A sprung castor on an indoor robot rides on a carrier plate that slides up and down two fixed 10 mm pins; this part guides the plate on one pin. Heights count from the plate's underside at rest. The plate is 8 mm thick with a 16 mm bore, chamfered 0.5 mm at the top to lead a press fit in. The pin has a 16 mm shoulder at -20, and a 16 mm stop faces down at +58; the part must meet them after 5 mm of travel down and 18 mm up. It holds bought bushes, 12 mm outside and 10 mm long, and seats a coil spring of 17.2 mm inside and 20 mm outside diameter that pushes down with up to 20 N. The castor can put 950 N mm of tilting moment on each of the 40 made yearly.

The two stops are 78 mm apart and the travel is 23 mm, so the sleeve is 55 mm long, from -15 to +40. A bush at each end puts their centres 45 mm apart, and the tilting moment becomes 950 / 45 = 21 N on each bush, a light load.

It is turned from 6061 bar, with the 12 mm bore reamed right through so that both bushes line up. Only the 8 mm inside the plate is 16.05 mm, a press fit; the rest is relieved to 15.8 mm, so the lower end passes the bore freely.

A flange, 22 mm across and 2 mm thick, stops the sleeve on top of the plate and seats the spring. Above it, the 15.8 mm body centres the spring with 0.7 mm to spare all round. The end edges are chamfered 0.5 mm, inside to lead the bushes in and outside to lead the sleeve into the plate.

The part in build123d (millimetres):

```python
"""Guide sleeve. A bush at each end; it meets the pin's shoulder at the bottom of its travel, and the stop above it at the top. z = 0 is its lower end, 15 mm below the plate's underside."""

from build123d import *

LEAD_IN = 0.5
CARRIER_T = 8
BUSH_D = 12
SLEEVE_D, SLEEVE_PRESS, SLEEVE_RELIEF, SLEEVE_L, SLEEVE_BELOW, SLEEVE_FLANGE, SLEEVE_FLANGE_T = 16, 0.05, 0.2, 55, 15, 22, 2
UP = (Align.CENTER, Align.CENTER, Align.MIN)


def rims(part, d, z):
    """The circular edges of diameter d at height z."""
    return part.edges().filter_by(GeomType.CIRCLE).filter_by(lambda e: abs(2 * e.radius - d) < 0.005 and abs(e.arc_center.Z - z) < 0.005 and abs(e.normal().Z) > 0.99)


slim = SLEEVE_D - SLEEVE_RELIEF
with BuildPart() as sleeve:
    Cylinder(slim / 2, SLEEVE_L, align=UP)
    with Locations((0, 0, SLEEVE_BELOW)):
        Cylinder((SLEEVE_D + SLEEVE_PRESS) / 2, CARRIER_T, align=UP)
    with Locations((0, 0, SLEEVE_BELOW + CARRIER_T)):
        Cylinder(SLEEVE_FLANGE / 2, SLEEVE_FLANGE_T, align=UP)
    Hole(BUSH_D / 2)
    chamfer([rim for d in (slim, BUSH_D) for z in (0, SLEEVE_L) for rim in rims(sleeve, d, z)], LEAD_IN)

result = sleeve.part
```
